- Closes the underside and left side of a cantilever arm, 2,230 mm long, to make it a stiff box.
- Datum: the arm's lower right edge; x to the left, z up.
- Right wall: a 12 mm steel plate, inner face at x = 12. Top plate: underside at z = 333, reaching to x = 320. End plates close the box, and three webs inside will be cut to suit.
- A vertical motor travels along the arm on its left: 176 mm in diameter, axis at x = 320, top at z = 165 with a 6 mm bevel. Keep 5 mm clear of it.
- Load: 8 kN m of bending at the root, and 500 N m of twist from the cut.
- Annual need: 20.

A plain rectangular box would reach x = 320 at the bottom and run into the motor, whose near side is at x = 232. So the left wall has to lean.

I make floor and wall from one 10 mm S235 plate, laser cut and bent once along its length. The floor runs left from the right wall to x = 127. From there the plate rises at 60 degrees and meets the top plate just inside its edge. It passes the motor with about 9 mm. One bend replaces a full-length corner weld, which would pull the arm crooked. The inside radius is 16 mm.

The closed box is what resists twist. It encloses about 72,000 mm², so 500 N m gives 500,000 / (2 x 72,000 x 10) = 0.35 MPa of shear. The plate is thick for stiffness, and for welding without buckling.

The model, in build123d:

```python
"""Arm belly.

Drawn from the arm's lower right edge with x to the right, so the part lies at negative x; y is up, and z runs along the arm from its root.
"""

import math
from build123d import *

COLUMN_Y = 1830
WALL = 12
ARM_H = 345
ARM_Y = -400
ARM_SOLE = 127
ARM_SLOPE = 60
BELLY_T = 10
ARM_L = COLUMN_Y - ARM_Y
UP = (0, 0, 1)


def plate(sketch, t):
    extrude(sketch, t, dir=UP)


def folded(line, t, r):
    """Section of a sheet whose middle follows the line, bent to an inside radius r."""
    points = [Vector(*p) for p in line]
    ways = [(b - a).normalized() for a, b in zip(points, points[1:])]
    normals = [Vector(-w.Y, w.X) for w in ways]
    sides = [n * t / 2 for n in (normals[0], *((m + n) / (1 + m.dot(n)) for m, n in zip(normals, normals[1:])), normals[-1])]
    with BuildSketch() as sketch:
        Polygon(*[p - s for p, s in zip(points, sides)], *[p + s for p, s in zip(points, sides)][::-1], align=None)
        for p, s, a, b in zip(points[1:], sides[1:], ways, ways[1:]):
            inward = s * math.copysign(1, a.cross(b).Z)
            fillet(sketch.vertices().sort_by_distance(p + inward)[0], r)
            fillet(sketch.vertices().sort_by_distance(p - inward)[0], r + t)
    return sketch.sketch


BELLY_RISE = ARM_H - WALL - BELLY_T / 2 - BELLY_T / 2 * math.cos(math.radians(ARM_SLOPE))
BELLY_LINE = [(-WALL, BELLY_T / 2), (-ARM_SOLE, BELLY_T / 2), (-ARM_SOLE - BELLY_RISE / math.tan(math.radians(ARM_SLOPE)), BELLY_T / 2 + BELLY_RISE)]
BELLY_R = 16

with BuildPart() as belly:
    plate(folded(BELLY_LINE, BELLY_T, BELLY_R), ARM_L)

result = belly.part
```
